Two of these, facing each other, hold a plastic cuvette of 8 mm diameter and up to 3 g close under its rim while a gripper carries it and shakes it in a circle of 0.3 mm radius at 10,000 rpm. The gripper has no drive to open them: it moves sideways on to the cuvette, and draws back 20 mm to let go once a well holds the cuvette. Measured from the cuvette's axis, the carrier block ends at 27 mm, is 12 mm wide and has M2 through holes at 31 and 38 mm; 8 mm of height are free under the rim, and the yearly need is 800.

Shaking throws the cuvette with m r ω² = 0.003 x 0.0003 x 1047² = 1 N, so the fingers must press with clearly more, and must open by themselves. That calls for a leaf spring: 301 stainless strip, 0.8 mm thick and 6 mm wide, laser cut and bent.

Each finger has a vee with flanks at 25 degrees, which centres the cuvette. Round a cuvette, the two close in front of it to a waist 5.2 mm apart, and then flare to 9 mm. On empty fingers the flare is narrower, as shown below.

The cuvette bends the fingers away from the carrier, so the free length begins at the screws' heads and nuts: it is 29 mm, which gives about 6 N/mm. The first bend is made further than the fitted shape, by a set of 0.5 mm at the cuvette. The cuvette bends each finger out by the set and by the 0.2 mm that the vee is drawn into the cuvette, 0.7 mm in all, so it presses with about 4 N. At the waist it is pushed out by about 2.1 mm and sees some 430 MPa, which hard-rolled 301 strip bears. The bends have 3.2 mm inside radii.

A strip of 0.5 mm fails in two ways. It has only 1.5 N/mm, and needs a set of 2 mm to press with 3 N. Empty, that set brings the two waists together and leaves only about 3 mm between the tips, so the cuvette strikes the strips' ends almost head-on and can jam. And the cuvette rides on two springs of together 2.9 N/mm: with about 1 g of moving strip, a cuvette of 1.6 g resonates at the shaker's 167 Hz, and the throw grows well past 1 N.

So the strip is 0.8 mm thick and the set 0.5 mm. The empty tips stand 7.3 mm apart, and the round cuvette pushes them open. Even 3 g resonate only at about 250 Hz, and shaking takes at most 1.4 N off a finger's 4 N.

Two 2.4 mm holes fit the carrier's M2 screws and keep the finger from turning.

The part in FreeCAD (millimetres):

```python
"""Gripper finger. Along x, with the cuvette's axis at the origin. Its vee is drawn 0.2 into the cuvette, and its first bend is made further than drawn, by 0.5 at the cuvette, so that it presses."""

import math
import FreeCAD as App
import Part
from FreeCAD import Vector

REAR = Vector(0, 1, 0)
UP = Vector(0, 0, 1)
CLEARANCE = {2: 2.4, 2.9: 3.4, 3: 3.4, 4: 4.5, 5: 5.5, 6: 6.6}  # hole for each screw size


def outline(corners, z):
    """A face at height z through corners (point, radius)."""
    pieces = []
    for k, (p, r) in enumerate(corners):
        if not r:
            pieces.append([p])
            continue
        back = (corners[k - 1][0] - p).normalize()
        ahead = (corners[(k + 1) % len(corners)][0] - p).normalize()
        inward = (back + ahead).normalize()
        half_angle = back.getAngle(ahead) / 2
        reach = r / math.tan(half_angle)
        middle = p + inward * (r / math.sin(half_angle) - r)
        pieces.append([p + back * reach, middle, p + ahead * reach])
    edges = []
    for k, piece in enumerate(pieces):
        if len(piece) == 3:
            edges.append(Part.Arc(*piece).toShape())
        edges.append(Part.LineSegment(piece[-1], pieces[(k + 1) % len(pieces)][0]).toShape())
    face = Part.Face(Part.Wire(edges))
    face.translate(UP * z)
    return face


def folded(start, end, t, points, radius=None):
    """Bent sheet: points run along one face, and the thickness t lies to their left. The inside radius is t, unless radius gives another."""
    inner, line = radius or t, [Vector(x, y, 0) for x, y in points]
    ways = [(b - a).normalize() for a, b in zip(line, line[1:])]
    lefts = [Vector(-w.y, w.x, 0) for w in ways]
    near, far = [(line[0], 0)], [(line[0] + lefts[0] * t, 0)]
    for k in range(1, len(line) - 1):
        to_left = ways[k - 1].cross(ways[k]).z > 0
        mitre = line[k] + (lefts[k - 1] + lefts[k]) * (t / (1 + lefts[k - 1].dot(lefts[k])))
        near.append((line[k], inner + t * to_left))
        far.append((mitre, inner + t * (not to_left)))
    near.append((line[-1], 0))
    far.append((line[-1] + lefts[-1] * t, 0))
    return outline(near + far[::-1], start).extrude(UP * (end - start))


CUVETTE_D = 8
FINGER_REACH = 62
BODY_Z = (20, 47.5)
FINGER_X = (-50, -44)
FINGER_T = 0.8  # thinner strip lets the cuvette resonate with the shaker
FINGER_ROOT = 6
FINGER_HOLES = (24, 31)

vee = CUVETTE_D / 2 / math.cos(math.radians(25)) - 0.2
waist = vee - 4.5 * math.tan(math.radians(25))
half = (FINGER_X[1] - FINGER_X[0]) / 2
finger = folded(-half, half, FINGER_T, [(BODY_Z[0] - FINGER_REACH, FINGER_ROOT), (-13, FINGER_ROOT), (-4.5, waist), (0, vee), (4.5, waist), (9, 4.5)], 4 * FINGER_T)
for z in FINGER_HOLES:
    finger = finger.cut(Part.makeCylinder(CLEARANCE[2] / 2, FINGER_T, Vector(z - FINGER_REACH, FINGER_ROOT, 0), REAR))

result = finger
Part.show(result)
```
